This strip joins a digit's cloth to the hand of a powered glove, across the knuckle. Two plastic bases are sewn on top of it: an inlet block's and the first band's.

Datum is the middle of the first band, on the axis of the air tube; the strip's upper face lies 11 mm below it. The band's seams are 4.8 mm ahead and behind. The block's frame is the same, turned back 12 degrees about a centre 109.7 mm below the datum; its seams are 4.8 mm ahead of and 15 mm behind that frame's origin, and its plate ends 18 mm behind it. Plates are 17 mm wide. The next panel of cloth tucks under the strip's front end and has a flat back 12 to 15 mm wide. The next digit's centreline is 32 mm away, with another such strip on it.

The knuckle bends from 4 degrees over straight to 42. From open hand to fist the cloth stretches by 4 mm; it should resist with no more than about 4 N. Yearly need: 90,000.

A knuckle strip has to stretch with the skin and still hold the stitches: both rows of the block's base and the rear row of the band's. A 1 mm stretch laminate does that, and a steel-rule die cuts it flat.

Under the block's front half and over the knuckle it is 30 mm wide, so there is cloth to sew down on both sides of the 17 mm plates. Two strips side by side still have about 2 mm between them at 32 mm spacing. Toward the wrist it tapers to 18 mm, with its last corners cut off, and ends 23 mm behind the block frame's origin. That leaves 5 mm of cloth behind the plate.

At the front it narrows from the band's rear seam to 14 mm, to end on the back of the next panel, and runs 3 mm past the middle of the band for the lap. Both bases sit on flat cloth; the 12 degrees between them are taken in one crease of 1.5 mm radius.

The part in FreeCAD (millimetres):

```python
"""Wide knuckle strip."""

import math
import FreeCAD as App
import Part
from FreeCAD import Vector

FOLDS, FOLD, LAND = 4, 3.4, 0.35
CURVE = 12
LAND_R = LAND / math.radians(CURVE / FOLDS)
SECTION_R = LAND_R + FOLD / 2 / math.sin(math.radians(CURVE / FOLDS / 2))
BAND = 8
DROP = 11  # from the bellows' axis to the cloth
NEEDLE_Y = 4.8
ARCH_R = SECTION_R + BAND / 2 / math.tan(math.radians(CURVE / 2))  # through the middles of the bands
FINGER_CLOTH = 1
CREASE_R = 1.5
NARROW_W, WIDE_W, STRIP_END_W, HEEL, HEEL_CORNER = 18, 30, 14, 23, 3  # knuckle strips
PANEL_LAP = 3
FLAT_LEG = (ARCH_R - DROP - FINGER_CLOTH - CREASE_R) * math.tan(math.radians(CURVE / 2))  # from the middle of a band to the crease in a strip


def arched(radius, angle):
    """Along a digit's curve, whose centre lies that far toward the palm."""
    return App.Placement(Vector(0, 0, 0), App.Rotation(Vector(1, 0, 0), -angle), Vector(0, 0, -radius))


def strip_outline(width):
    """Two lists of corners (x, y) on the +x side: about the block's front half, and about the first band."""
    return ([(NARROW_W / 2 - HEEL_CORNER, -HEEL), (NARROW_W / 2, HEEL_CORNER - HEEL), (width / 2, -BAND / 2), (width / 2, FLAT_LEG)],
            [(width / 2, -FLAT_LEG), (width / 2, -NEEDLE_Y), (STRIP_END_W / 2, PANEL_LAP)])


width = WIDE_W

flats = []
for place, side in zip((arched(ARCH_R, -CURVE), App.Placement()), strip_outline(width)):
    corners = side + [(-x, y) for x, y in reversed(side)]
    points = [Vector(x, y, -DROP) for x, y in corners]
    flat = Part.Face(Part.makePolygon(points + points[:1])).extrude(Vector(0, 0, -FINGER_CLOTH))
    flats.append(flat.transformed(place.toMatrix()))

section = [Vector(x, -FLAT_LEG, z) for x, z in (
    (-width / 2, -DROP - FINGER_CLOTH),
    (width / 2, -DROP - FINGER_CLOTH),
    (width / 2, -DROP),
    (-width / 2, -DROP),
)]
crease = Part.Face(Part.makePolygon(section + section[:1])).revolve(
    Vector(0, -FLAT_LEG, -DROP - FINGER_CLOTH - CREASE_R), Vector(1, 0, 0), CURVE)

cloth = crease.multiFuse(flats).removeSplitter()

result = cloth
Part.show(result)
```
